- Seals a battery hatch that crews open after every flight, in gloves, by two M4 thumb screws.
- Groove in the hatch's seat: 53 x 55 mm inside, 61 x 63 mm outside, so 4 mm wide; 2 mm deep. Corner radii are 5 mm inside and 9 mm outside.
- The lid's face is flat and closes hard on the seat.
- The hatch is in an upright wall, so the groove opens sideways.
- The screws stand on the hatch's upright centre line, 42 mm above and below its middle.
- Rain, hosing and decontaminant outside; electronics inside.
- Finger force must be enough to close it.
- 30 a year, plus spares.

The lid closes hard on its seat, so the groove's 2 mm is the gasket's squeezed height. I make it 3 mm thick, a squeeze of a third, which takes up small errors in both faces.

Solid rubber would not do. A section of 3 x 3 mm is 9 mm², and the shut groove holds only 4 x 2 = 8 mm². Closed-cell EPDM sponge gives way in volume, keeps water out of its cells and stands washing.

At about 0.1 N/mm², 3 mm of width and 220 mm of length ask some 66 N, or 33 N at each thumb screw. Fingers manage that.

The ring is 54 x 56 mm inside and 3 mm wide, with 0.5 mm free on each side, so it drops in without stretching. A laser cuts it in one piece from sheet, and there is no joint to leak.

As drawn, nothing holds the ring once the lid is off: with 0.5 mm of play in a groove that opens sideways, it can fall out or come away with the lid, and the hatch then leaks. Before it is made, the sheet must be ordered with a self-adhesive back, so that the ring sticks to the groove's floor over its full 3 mm of width.

CAD program (build123d, mm):

```python
"""Hatch gasket."""

from build123d import *

GROOVE_W = 4
GASKET_W = 3
GASKET_T = 3
HATCH_WINDOW = (49, 51, 3)


def widened(opening, by):
    return opening[0] + 2 * by, opening[1] + 2 * by, opening[2] + by


HATCH_GROOVE, GASKET_PLAY = widened(HATCH_WINDOW, 2), GROOVE_W - GASKET_W
inside = widened(HATCH_GROOVE, GASKET_PLAY / 2)
width = GASKET_W
thickness = GASKET_T

with BuildPart() as part:
    with BuildSketch():
        RectangleRounded(*widened(inside, width))
        RectangleRounded(*inside, mode=Mode.SUBTRACT)
    extrude(amount=thickness)

result = part.part
```
